A pushrod under a model aircraft's wing has to turn the elevon, and this lever joins the two. Take the hinge axis as datum, at the lever's station.

The rod's connector must sit 16.25 mm below the axis and 1.2 mm behind it. The connector is a bought brass barrel on a 2 mm stud, which turns in the lever. The stud is 5.4 mm long, and a nut 1.6 mm high goes on its end.

The elevon's underside lies about 1.8 mm below the axis and rises slightly toward the rear. From 1 to 18 mm behind the axis it is free for fixing. The elevon is solid there over a width of 6 mm, and a slot may be cut into it up to the height of the axis.

The rod carries 4 N in a fast dive. In push it buckles at 10 N; in pull the stalled servo can load it with 13 N. Slack at the stud shows directly at the elevon. The lever hangs in the open and may be knocked in a landing on grass. Some pilots will want more throw. We make 300 a year.

Slack and knocks decide this part. I choose PETG, which is tougher than PLA, and print it flat, so the layers lie in the plane of the rod's force and can't be peeled apart by it.

The connector's hole is drilled to 2.05 mm, because a printed hole isn't accurate enough for a 2 mm stud. The 0.05 mm left is about 0.2 degrees at a lever of 16.25 mm. Round the hole, 1.9 mm of material stands on each side. At 13 N that is 13 / (2 × 1.9 × 2.2) = 1.6 MPa.

The plate is 2.2 mm thick and leaves room on the stud for the nut. It widens from the hole to a 15 mm foot that follows the elevon's underside, and a 5.5 mm long tenon goes up into the slot for glue. A window lightens the middle.

A second hole, 4.2 mm nearer the hinge, gives a shorter lever and so more throw, once it is drilled out for the stud.

The part in CadQuery (millimetres):

```python
"""Horn. Drawn flat, round the connector's hole: x runs aft, y up to the elevon.

The wing's and the horn's places are the aircraft's: y aft from its nose, z up from its thrust line.
At the horn the hinge axis lies at y = 288.3, z = 1.75.
"""

import math
import cadquery as cq

SNUG = 0.05                 # a side, where a drive's load passes and nothing may rock
ROOT_X = 88
TIP_X = 374.5
LEAD_Y, CHORD_Z = 153, 1.5
ROOT_CHORD, TIP_CHORD = 160, 101.5
TRAIL_THICK = 0.9
MH45 = [(0, 0, 0), (0.6, 1.1, -0.76), (1.5, 1.9, -1.2), (4.6, 3.5, -2.1), (9.4, 4.86, -2.83), (15.7, 5.86, -3.26),
        (27.6, 6.52, -3.32), (41.6, 6.11, -2.88), (56.6, 4.77, -2.2), (71.4, 2.8, -1.48), (84.8, 1.03, -0.84),
        (94.7, 0.13, -0.36), (100, 0, 0)]


def smooth(points):
    """A fair curve through (station, value) points that never overshoots them."""
    ts, vs = zip(*points)
    steps = [b - a for a, b in zip(ts, ts[1:])]
    rates = [(b - a) / h for a, b, h in zip(vs, vs[1:], steps)]
    inner = [3 * (g + h) / ((g + 2 * h) / p + (2 * g + h) / q) if p * q > 0 else 0
             for p, q, g, h in zip(rates, rates[1:], steps, steps[1:])]
    slopes = [rates[0], *inner, rates[-1]]

    def value(t):
        k = min(max(sum(s <= t for s in ts) - 1, 0), len(steps) - 1)
        h, u = steps[k], (t - ts[k]) / steps[k]
        return ((1 + 2 * u) * vs[k] + u * h * slopes[k]) * (1 - u) ** 2 + ((3 - 2 * u) * vs[k + 1] + (u - 1) * h * slopes[k + 1]) * u * u
    return value


section_height = smooth([(-math.sqrt(s / 100), low / 100) for s, _, low in MH45[:0:-1]] + [(math.sqrt(s / 100), up / 100) for s, up, _ in MH45])


def chord(x):
    return ROOT_CHORD + (TIP_CHORD - ROOT_CHORD) * (x - ROOT_X) / (TIP_X - ROOT_X)


def wing_z(x, y, side):
    """Height of the wing's upper (1) or lower (-1) face."""
    share = min((y - LEAD_Y) / chord(x), 1)
    return CHORD_Z + chord(x) * section_height(side * math.sqrt(share)) + side * share * TRAIL_THICK / 2


ARM_X = 102.85
ROD_BEND_R = 1
ROD_BEND = 85
ROD_LEG = 1.6
ROD_OFFSET = ROD_BEND_R * (1 - math.cos(math.radians(ROD_BEND))) + ROD_LEG / 2 * math.sin(math.radians(ROD_BEND))
BARREL_ROD = 1.6
HORN_Y, HORN_Z, HORN_THICK, HORN_HOLE_D = 289.5, -14.5, 2.2, 2.05       # drilled for the connector's 2 mm shank
HORN_X = ARM_X + ROD_OFFSET - BARREL_ROD - SNUG - HORN_THICK / 2
HORN_SEAT, HORN_TENON, HORN_TENON_TOP = (290.5, 305.5), (291.5, 297), 1.5

seat = lambda y: (y - HORN_Y, wing_z(HORN_X, y, -1) - 0.05 - HORN_Z)
heel = seat(HORN_SEAT[1])
tenon = [(y - HORN_Y, HORN_TENON_TOP - HORN_Z) for y in HORN_TENON]

window = (
    cq.Workplane("XY", origin=(0, 0, -HORN_THICK / 2))
    .polyline([(1.7, 5.6), (4.1, 5.6), (11.3, 12.7), (2.4, 12.2)]).close()
    .extrude(HORN_THICK)
    .edges("|Z").fillet(0.7)
)

result = (
    cq.Workplane("XY", origin=(0, 0, -HORN_THICK / 2))
    .polyline([(-2.9, 0.4), (2.3, -1.8), (heel[0], heel[1] - 1), heel, seat(HORN_TENON[1]), tenon[1], tenon[0],
               seat(HORN_TENON[0]), seat(HORN_SEAT[0]), (-1.5, 11)]).close()
    .extrude(HORN_THICK)
    .pushPoints([(0, 0)]).circle(2.95).extrude(HORN_THICK)
    .cut(window)
    .pushPoints([(0, 0)]).circle(HORN_HOLE_D / 2).cutBlind(HORN_THICK)
    .pushPoints([(-0.3, 4.2)]).circle(0.65).cutBlind(HORN_THICK)        # inner hole, for more throw
)
```
